- Two of these join the lower and upper optical bars of a plate reader, and are all that lines the bars up.
- Datum: top face of the lower bar. The upper bar's underside must stand 23 mm above it, so that the plate can pass between.
- Each bar has a 6.0 mm seat, 3.5 mm deep, on the spacer's axis.
- Play at the seats may let the bars shift by at most 0.05 mm.
- An M3 screw runs along the axis from the upper bar into the lower one, tightened to 0.6 N m, or about 1,000 N.
- Room: the seat of a reference lens begins 4.95 mm from the axis; the moving carrier passes 7 mm from it.
- Dark chamber; stray light spoils readings.
- 3,000 a year.

Length and alignment both come from this piece, and every face is round about one axis, so it is turned from aluminium bar. Both ends are alike, so the spacer cannot be fitted upside down.

The 8 mm body is 23 mm long between shoulders, which sets the gap. It stays 0.95 mm clear of the lens seat. At each end a 5.96 mm spigot, 3 mm long, enters a 6.0 mm seat. Radial play is 0.02 mm a joint, so at these sizes the bars can shift by 0.04 mm. That leaves only 0.01 mm for tolerances: with the spigots held to 5.96 to 5.97 mm and the seats to 6.00 to 6.01 mm, both after anodising, the shift is 0.05 mm at most. The seats are 0.5 mm deeper than the spigots, so the spigots never touch bottom. Each spigot has a groove 0.5 mm wide and 0.2 mm deep against the shoulder. Without it, the small radius that a turning tool leaves there would ride on the seat's edge, 0.02 mm away, and hold the shoulder off.

A 3.3 mm bore passes the M3 screw. Its 1,000 N presses on a shoulder ring of about 22 mm², which makes 45 MPa, well within what 6061-T6 bears. Chamfers of 0.3 mm lead the spigots in. Black anodising keeps the body from reflecting light into the reference beam.

CAD program (CadQuery, mm):

```python
"""Spacer. Its spigots line the two bars up."""

import cadquery as cq

DECK_Z = 64
LOWER_H = 17
UPPER_Z = 104
SPACER_D = 8
SPIGOT_D = 6
SPIGOT_L = 3
SPACER_L, SPACER_BORE, SLIP, EDGE = UPPER_Z - DECK_Z - LOWER_H, 3.3, 0.04, 0.3
GROOVE_W, GROOVE_DEPTH = 0.5, 0.2

spigots = (
    cq.Workplane("XY", origin=(0, 0, -SPIGOT_L))
    .circle((SPIGOT_D - SLIP) / 2)
    .extrude(SPACER_L + 2 * SPIGOT_L)
    .edges("%CIRCLE")
    .chamfer(EDGE)
)

# Thins the spigots' core from groove to groove; the body fills it up again between the shoulders
grooves = (
    cq.Workplane("XY", origin=(0, 0, -GROOVE_W))
    .circle(SPIGOT_D / 2)
    .circle((SPIGOT_D - SLIP) / 2 - GROOVE_DEPTH)
    .extrude(SPACER_L + 2 * GROOVE_W)
)

spacer = (
    cq.Workplane("XY")
    .circle(SPACER_D / 2)
    .extrude(SPACER_L)
    .union(spigots.cut(grooves))
    .faces(">Z")
    .workplane(origin=(0, 0, 0))
    .hole(SPACER_BORE)
)

result = spacer
```
